Between an exoskeleton's shank and the patient's calf cuff, something must fill an awkward gap. The shank slants, the cuff is round, and a strut slides between them.

x runs down the leg from the knee axis, z inboard from a plane 5 mm inboard of the shank link's face at the knee.

- Shank link: tapers from 40 mm wide at x 134 to 34 mm at x 208, its inner face slanted 20° and at z 34 where x is 157. Two M5 screws come through it at x 145 and 167, square to that face.
- Strut: 34 mm wide, from z 57 to 65, parallel to the leg; it must slide freely.
- Cuff: outside radius 72 mm, axis along the leg at z 138, middle at x 176. Four M4 screws at ±18° and ±22 mm.
- Load: 340 N fore and aft at the cuff's axis, from the knee's 60 N·m.
- Next to clothing; wiped daily. 200 a year.

A slanted seat, a round seat and a passage between them would take many set-ups to mill, and 200 a year don't pay for a mould. Printed PA12 takes the shape in one step.

The block is 74 mm long and up to 60 mm wide. It sits astride the link with 3 mm lips, 0.2 mm clear on each side, so the lips resist the fore-and-aft push. A 35 mm channel lets the strut through, and leaves a cheek on each side to carry the cuff's curve.

The load tips the saddle with about 31 N·m over the link's edge, 19 mm from the screws: 0.8 kN a screw. Threads in nylon would creep, so cross holes of 8.2 mm take steel barrel nuts, which press the plastic with some 7 MPa. Four 5 mm holes take melted-in inserts for the cuff.

Square outer edges would catch on clothing, so they have a 1 mm radius; only the rims of the seats, channel and holes stay square. The upper screw's hole stops 18 mm from the link's face, 1 mm past the tip of an M5 x 25; this leaves 2 mm of wall. Run on to the strut's channel, as the lower one is, it would break out through the end nearest the knee.

The part in OpenSCAD (millimetres):

```openscad
// Shank saddle.

$fn = 96;
eps = 0.01;

SIDES = [-1, 1];

function k_factor(radius, t) = radius <= t ? 0.38 : radius <= 3 * t ? 0.43 : 0.5;

function allowance(angle, radius, t) = abs(angle) * PI / 180 * (radius + k_factor(radius, t) * t);

function move(x, y, z) = [[1, 0, 0, x], [0, 1, 0, y], [0, 0, 1, z], [0, 0, 0, 1]];
function turn_y(a) = [[cos(a), 0, sin(a), 0], [0, 1, 0, 0], [-sin(a), 0, cos(a), 0], [0, 0, 0, 1]];
function turn_z(a) = [[cos(a), -sin(a), 0, 0], [sin(a), cos(a), 0, 0], [0, 0, 1, 0], [0, 0, 0, 1]];

// Where a bend carries its flange, or with dir = -1 the way back.
// A bend is [point on its line, way to the flange, angle, inside radius].
function swung(bend, t, dir = 1) =
    let (
        point = bend[0], way = bend[1], angle = bend[2], radius = bend[3],
        half = dir * allowance(angle, radius, t) / 2,
        high = angle > 0 ? t + radius : -radius
    )
    move(point[0], point[1], 0) * turn_z(way)
    * move(-half, 0, high) * turn_y(-dir * angle) * move(-half, 0, -high)
    * turn_z(-way) * move(-point[0], -point[1], 0);

CLEAR_5 = 5.5;  // clearance hole of an M5 screw
OUT_Z = -13;
OUT_T = 8;
SADDLE_FROM = 134;
SADDLE_END = 208;
SADDLE_W = 60;
SADDLE_LIP = 3;
SADDLE_SCREWS = [[152, 0], [176, 0]];
SADDLE_EDGE = 1;    // radius of the outer edges
SADDLE_BLIND = 18;  // depth of the upper screw's hole
BARREL_D = 8;
BARREL_L = 20;
BARREL_Z = 10;
SHANK_CUFF_X = 176;
SHANK_CUFF_Z = 138;
SHANK_CUFF_R = 72;
SHANK_CUFF_H = 90;
CUFF_WALL = 4;
SLANT = 20;
SHANK_END = 292;
SHANK_BENDS = [[[50, 0], 180, SLANT, 12], [[231, 0], 0, -SLANT, 12]];
SLANTED = move(0, 0, OUT_Z) * swung(SHANK_BENDS[0], OUT_T, -1);  // the link's outer face between its bends
LAP = SLANTED * swung(SHANK_BENDS[1], OUT_T);  // and below them
STRUT_T = OUT_T;
STRUT_W = 34;
STRUT = LAP * move(0, 0, OUT_T);

link = SLANTED * move(0, 0, OUT_T);
half = SADDLE_W / 2;

// The saddle's flanks lean out from the foot, then round into upright sides.
FOOT = [24, 16];
SHOULDER_Z = 56;
SHOULDER_R = 20;
SADDLE_TOP = 80;
lean = atan((half - FOOT[0]) / (SHOULDER_Z - FOOT[1]));

module cuff_frame() {
    translate([SHANK_CUFF_X, 0, SHANK_CUFF_Z]) rotate([0, 90, 0]) children();
}

// The shank link below its eye: it tapers to the strut's width.
module shank_bar(play = 0) {
    wide = 22 + play;
    narrow = STRUT_W / 2 + play;
    lap = SHANK_BENDS[1][0][0] - 10;
    polygon([
        [0, -wide], [80, -wide], [lap, -narrow], [SHANK_END, -narrow],
        [SHANK_END, narrow], [lap, narrow], [80, wide], [0, wide]
    ]);
}

// Centres of the edge rounding, as [y, z] in a section across the leg.
function shoulder(a) =
    [half - SHOULDER_R, SHOULDER_Z + SHOULDER_R * tan(lean / 2)]
    + (SHOULDER_R - SADDLE_EDGE) * [cos(a), -sin(a)];

function foot(x) =
    let (
        z = link[2][3] + (x - link[0][3]) * tan(SLANT) + (SADDLE_EDGE - SADDLE_LIP) / cos(SLANT),
        p = shoulder(lean)
    )
    [p[0] + (z - p[1]) * tan(lean), z];

module body() {
    steps = 4;
    hull()
        for (x = [SADDLE_FROM + SADDLE_EDGE, SADDLE_END - SADDLE_EDGE], side = SIDES)
            for (p = concat(
                    [foot(x)],
                    [for (i = [0 : steps]) shoulder(lean * i / steps)],
                    [[half - SADDLE_EDGE, SADDLE_TOP - SADDLE_EDGE]]))
                translate([x, side * p[0], p[1]]) sphere(SADDLE_EDGE, $fn = 48);
}

difference() {
    body();

    // seat of the link
    multmatrix(link) translate([0, 0, -SADDLE_LIP - eps])
        linear_extrude(SADDLE_LIP + eps) shank_bar(0.2);

    // seat of the cuff
    cuff_frame() cylinder(r = SHANK_CUFF_R, h = 2 * SHANK_CUFF_H, center = true, $fn = 360);

    // channel of the strut
    multmatrix(STRUT) translate([-SHANK_END, -(STRUT_W + 1) / 2, -0.5])
        cube([2 * SHANK_END, STRUT_W + 1, 3 * STRUT_T + 0.5]);

    // deeper, it would break out through the knee end
    multmatrix(link) translate([SADDLE_SCREWS[0][0], SADDLE_SCREWS[0][1], -eps])
        cylinder(d = CLEAR_5, h = SADDLE_BLIND + eps);

    // opens into the strut's channel
    multmatrix(link) translate([SADDLE_SCREWS[1][0], SADDLE_SCREWS[1][1], -eps])
        cylinder(d = CLEAR_5, h = 4 * BARREL_Z + eps);

    // barrel nuts, from one side
    for (at = SADDLE_SCREWS)
        multmatrix(SLANTED) translate([at[0], at[1] - half, OUT_T + BARREL_Z])
            rotate([-90, 0, 0]) cylinder(d = BARREL_D + 0.2, h = half + BARREL_L / 2);

    // screws of the cuff
    for (angle = [-18, 18], z = [-22, 22])
        cuff_frame() rotate([0, 0, angle]) translate([SHANK_CUFF_R - CUFF_WALL, 0, z])
            rotate([0, 90, 0]) cylinder(d = 5, h = CUFF_WALL + 10);
}
```
